Four of these blades slide in the slots of an air motor's rotor and push it round.

- Rotor: 21 mm across, 35.9 mm long. Slots 1.6 mm wide, with a floor curved to 50 mm radius along the rotor. At mid-length the floor is 3.35 mm from the axis.
- Cylinder: 24 mm bore in hardened steel, its centre 1.44 mm off the rotor's axis. The end plates are 36 mm apart.
- The blade must slide out freely by air and speed alone and must never jam between floor and bore.
- Speed 20,000 rpm, up to 25,000 at most. Air at 6.3 bar with some oil mist; short dry spells happen.
- 80,000 a year.

At 20,000 rpm the blade's edge rubs along the bore at 25 m/s, sometimes nearly dry, and its own inertia presses it there. Phenolic laminate is light and runs on steel with little oil. The blade weighs about 0.4 g, which still gives 14 to 19 N of outward force, so it needs no spring.

Where the bore comes closest, 10.56 mm from the axis, there is 7.2 mm above the slot's floor. A height of 6.9 mm leaves about 0.3 mm. On the far side the blade stands out 2.9 mm, and 4 mm of it stays in the slot at mid-length. The inner edge follows the floor's 50 mm radius, which uses the slot's whole depth.

A thickness of 1.5 mm leaves 0.1 mm to slide, and a length of 35.8 mm leaves 0.2 mm between the plates. The blade is flat, so it is simply cut from ground sheet.

The part in CadQuery (millimetres):

```python
"""Vane. Its sliding edge lies on the X axis."""

import cadquery as cq

CYLINDER_L = 36
END_GAP = 0.05
ROTOR_L = CYLINDER_L - 2 * END_GAP
SAW_D = 100
VANE_L = ROTOR_L - 0.1
VANE_T = 1.5
VANE_H = 6.9

saw_disc = (
    cq.Workplane("XY")
    .center(0, SAW_D / 2 - VANE_H)
    .circle(SAW_D / 2)
    .extrude(VANE_T / 2, both=True)
)

vane = (
    cq.Workplane("XY")
    .center(0, -VANE_H)
    .rect(VANE_L, 2 * VANE_H)
    .extrude(VANE_T / 2, both=True)
    .intersect(saw_disc)
)

result = vane
```
